This is the fixed magnetic core of a two-pole induction motor that gives 0.88 N m at 24,000 rpm, fed at 400 Hz. It carries a three-phase winding of 72 turns a phase and 1.8 mWb of flux a pole. The rotor inside it is 39.4 mm across and 100 mm long and needs a 0.3 mm air gap. Outside is an aluminium housing, bored 72.00 mm, which is heated to take the core and has a 71 mm shoulder at the core's rear end. Core and housing can run 100 K above room temperature. At mid-length an M4 screw with a 2.5 mm dog point reaches in to a radius of 35 mm, to stop the core from turning. We need 3,000 a year.

At 400 Hz, eddy currents rule out solid or thick iron, so the core is a stack of stamped 0.35 mm M270-35A sheets, 100 mm long. Eighteen slots give three per pole and phase. The teeth are parallel, 2.4 mm wide, so their flux density stays even along their length. About 6.7 mm of iron is left behind the slots; half the pole flux, 0.9 mWb, makes about 1.4 T there. Slot mouths are 2 mm wide, enough to feed wire through.

Bore and outside are ground after stacking, to 40 and 72.08 mm. The 0.08 mm of interference grips cold, but aluminium outgrows steel by 11 millionths per kelvin and frees the core at about 100 K. So a keyway 4 mm wide and 1 mm deep runs along the outside for the dog point. It lies behind a tooth, where the iron is deepest, and is stamped with the sheet.

The part in CadQuery (millimetres):

```python
"""Stator core."""

import math
import cadquery as cq

BORE = 72
STACK = 100
STATOR_BORE = 40
SHRINK = 0.08
SLOTS, TOOTH, SLOT_MOUTH, SLOT_IN, SLOT_OUT, SLOT_R = 18, 2.4, 2, 21, 29.2, 1
KEYWAY = (4, 1)


def slot_half(at, inset=0):
    """Half the width of a stator slot between parallel teeth."""
    half = math.pi / SLOTS
    return at * math.tan(half) - (TOOTH / 2 + inset) / math.cos(half)


def slot(start, inset=0):
    end = SLOT_OUT - inset
    return (
        cq.Workplane("XY")
        .polyline([
            (start, -slot_half(start, inset)),
            (end, -slot_half(end, inset)),
            (end, slot_half(end, inset)),
            (start, slot_half(start, inset)),
        ])
        .close()
        .extrude(STACK)
        .edges("|Z")
        .edges(">X")
        .fillet(SLOT_R - inset)
    )


stock = 0

mouth = cq.Workplane("XY").center(SLOT_IN, 0).rect(4, SLOT_MOUTH).extrude(STACK)
room = slot(SLOT_IN).union(mouth)

core = (
    cq.Workplane("XY")
    .circle((BORE + SHRINK) / 2 + stock)
    .circle(STATOR_BORE / 2 - stock)
    .extrude(STACK)
)
for i in range(SLOTS):
    core = core.cut(room.rotate((0, 0, 0), (0, 0, 1), i * 360 / SLOTS))

# behind a tooth
keyway = (
    cq.Workplane("XY")
    .center(0, -BORE / 2)
    .rect(KEYWAY[0], 2 * KEYWAY[1])
    .extrude(STACK)
)
core = core.cut(keyway)

result = core
```
